A sweeper's litter hopper has a floor of 1.52 mm stainless sheet, which needs stiffening from below.

- Three ribs run across the floor and share 55 kg of wet litter; double that for bumps.
- The hopper is 558.1 mm wide outside and 496 mm long. Floor and side walls are one folded sheet, with an outer bend radius of 3.04 mm.
- A motor's terminal box lies 29 mm below the floor, and the rib must clear it.
- The sheet is 304, and the rib is to be fixed to it for good.
- Salt, leaves and water get everywhere.
- 450 ribs a year.

By its bending stiffness alone, the bare floor would sag some 40 mm across its width under 55 kg. A flat strip standing on edge is the simplest cure. It is laser-cut from 3.04 mm stainless 304, which welds to the floor and rusts no sooner than it does.

One rib carries 180 N over 552 mm, or 12,400 N mm. At 18 mm deep its modulus is 164 mm³, so it sees 76 MPa, and 151 MPa with bumps. That is below the yield of 304, about 205 MPa, even without the floor's help. The depth leaves 11 mm above the terminal box.

The rib is 552 mm long and so ends where the floor's bends begin, with its whole upper edge on flat sheet. Bending fades toward the ends, so the last 40 mm taper from 18 to 8 mm.

CAD program (build123d, mm):

```python
"""Hopper rib."""

from functools import cache
from build123d import *

T16 = 1.52
T11 = 3.04
T6 = 6.35
EYE_W = 20
PLAY = 0.25
BOSS_LONG = 18
RAIL_IN = 348
HOPPER_LOW = 245
HOPPER_RIB_H = 18
Z = Vector(0, 0, 1)


def outline(*corners):
    """A polygon's sketch; a third number in a corner is its radius."""
    with BuildSketch(mode=Mode.PRIVATE) as sketch:
        area = sum(a[0] * b[1] - a[1] * b[0] for a, b in zip(corners, corners[1:] + corners[:1]))
        Polygon(*[c[:2] for c in (corners if area > 0 else corners[::-1])], align=None)
        for x, y, *radius in corners:
            if radius and radius[0]:
                fillet(sketch.vertices().sort_by_distance((x, y, 0))[0], radius[0])
    return sketch.sketch


def plate(t, *corners):
    extrude(outline(*corners), t, dir=Z)


HANGER_Y = RAIL_IN - T6
HOPPER_EYE = HANGER_Y - BOSS_LONG - EYE_W - PLAY  # face of the hopper's bosses
HOPPER_Y = HOPPER_EYE - BOSS_LONG - T6


@cache
def make_hopper_rib():
    """Stands on edge under the floor. Drawn lying flat: x runs across the hopper from its middle, and y is the height above the road, with the floor's underside at 245."""
    half, low = HOPPER_Y - 2 * T16, HOPPER_LOW - HOPPER_RIB_H
    with BuildPart() as part:
        plate(T11, (-half, HOPPER_LOW), (-half, low + 10), (40 - half, low), (half - 40, low), (half, low + 10), (half, HOPPER_LOW))
    return part.part


result = make_hopper_rib()
```
